Piston rod for the cylinder that moves one fork of a forklift fork positioner; 600 a year. Measure from the piston's rod-side face, with the cylinder closed.

The piston has an M12 x 1.5 thread, 16.3 deep. On the axis behind it sits a small relief valve that must get oil from the rod's side. The gland guides an 18 mm rod and its outer face is at 416.5. The fork carrier hangs on the rod between spherical washers with 15 mm bores. Two M14 x 1.5 thin nuts and a lock nut hold it, all between 461 and 517, and a fitter must be able to adjust them. Nothing may reach beyond 585.

Stroke is 365 mm. The rod pushes 15.4 kN in a normal jam and 31.9 at the very worst, and pulls up to 5.7 in mid-stroke. At full stroke the gland stops the piston, and a fork that the truck's sideshift drags outward can then pull with 31.9. When it is out, about 450 mm stands free between guide and carrier, in rain and grit.

The gland fixes the body's diameter, and buckling is the check on it. A 17.9 mm rod, pinned at both ends over 450 mm, holds 52 kN against 31.9. I turn it from tempered 42CrMo4, then grind and hard chrome it against grit.

The full diameter runs to 436 mm, so the gland never meets the thread. From 447 mm to the tip at 574 it is M14 x 1.5, which covers all three nuts with room to adjust. Between the two a relief, 11.5 mm across with a ramp beside it, carries the push: 307 MPa at worst, 148 in a normal jam.

The piston end is an M12 x 1.5 stub, 14 long, behind a flat shoulder that takes the thrust. A 3.5 mm hole runs up its axis and meets a 3 mm cross hole 5 mm before the shoulder, which feeds the valve. At the stub's relief, 61 mm² remain, so the 5.7 kN pull gives 93 MPa. The 31.9 kN at full stroke gives 521, and the tempered steel yields at 750.

The part in build123d (millimetres):

```python
"""Master rod. z runs from its tip, at z = 0, toward the piston, whose rod-side face lies at z = 574."""

from types import SimpleNamespace
from build123d import *

MASTER = SimpleNamespace(outer=45, bore=35, rod=18, thread=38, seat=35.5, nose=27, side=-1, head_port=20, base_port=-10)
ROD_PLAY = 0.1  # off each rod; its hard chrome takes back 0.06
RELIEF_W, RELIEF_DEPTH = 3, 2.5  # thread relief; the depth is on the diameter
STUB_THREAD = 12
STROKE = 365
GLAND_X = 18.5
GLAND_L = 51.5
PISTON_X = GLAND_X + GLAND_L + STROKE
ROD_STUB_L, ROD_OIL_D, ROD_CROSS_D, ROD_OIL_AT = 14, 3.5, 3, 5  # oil reaches the piston's valve through the rod's end
ROD_TIP, ROD_THREAD, ROD_THREAD_L, ROD_RAMP = 139, 14, 135, 5
ROD_SHOULDER = ROD_TIP + PISTON_X
ROD_L = ROD_SHOULDER + ROD_STUB_L
X = Vector(1, 0, 0)
Z = Vector(0, 0, 1)


def outline(corners):
    """A closed sketch through corners (u, v), or (u, v, radius) where they are rounded."""
    with BuildSketch() as sketch:
        Polygon(*[corner[:2] for corner in corners], align=None)
        for corner in corners:
            if len(corner) == 3:
                fillet(sketch.vertices().sort_by_distance((*corner[:2], 0))[0], corner[2])
    return sketch.sketch


def section(points):
    """The half section of a round piece, through points (diameter, z)."""
    return Plane.XZ * outline([(d / 2, z) for d, z in points])


def groove(root, rim, middle, width):
    """The section of a square groove between two diameters."""
    return section([(root, middle - width / 2), (rim, middle - width / 2), (rim, middle + width / 2), (root, middle + width / 2)])


def at(point, way, up=None):
    """A place whose z axis points along way and whose x axis points along up."""
    way = Vector(way)
    return Plane(origin=point, x_dir=up or (X if abs(way.Z) > 0.9 else Z), z_dir=way).location


ROD_GROOVES = [(ROD_THREAD - RELIEF_DEPTH, ROD_THREAD_L - RELIEF_W / 2, RELIEF_W), (STUB_THREAD - RELIEF_DEPTH, ROD_SHOULDER + RELIEF_W / 2, RELIEF_W)]
ROD_NECK = [(ROD_THREAD, ROD_THREAD_L - RELIEF_W - ROD_RAMP), (ROD_THREAD - RELIEF_DEPTH, ROD_THREAD_L - RELIEF_W)]
ROD_OIL_L = ROD_STUB_L + ROD_OIL_AT + ROD_OIL_D / 2


def rod_ends(cylinder):
    """The carrier's end and the piston's end of a rod, each from its tip to the full diameter."""
    rod = cylinder.rod - ROD_PLAY
    return ([(ROD_THREAD - 2, 0), (ROD_THREAD, 1), (ROD_THREAD, ROD_THREAD_L), (rod, ROD_THREAD_L + 3)],
            [(STUB_THREAD - 2, ROD_L), (STUB_THREAD, ROD_L - 1), (STUB_THREAD, ROD_SHOULDER), (rod, ROD_SHOULDER)])


cylinder = MASTER

outer, inner = rod_ends(cylinder)
with BuildPart() as part:
    revolve(section([(0, 0), *outer, *reversed(inner), (0, ROD_L)]), Axis.Z)
    for root, middle, width in ROD_GROOVES:
        revolve(groove(root, cylinder.rod, middle, width), Axis.Z, mode=Mode.SUBTRACT)
    revolve(section([*ROD_NECK, (ROD_THREAD, ROD_NECK[1][1])]), Axis.Z, mode=Mode.SUBTRACT)
    with Locations((0, 0, ROD_L)):
        Hole(ROD_OIL_D / 2, ROD_OIL_L)
    with Locations(at((cylinder.rod / 2, 0, ROD_SHOULDER - ROD_OIL_AT), X)):
        Hole(ROD_CROSS_D / 2, cylinder.rod / 2)

result = part.part
```
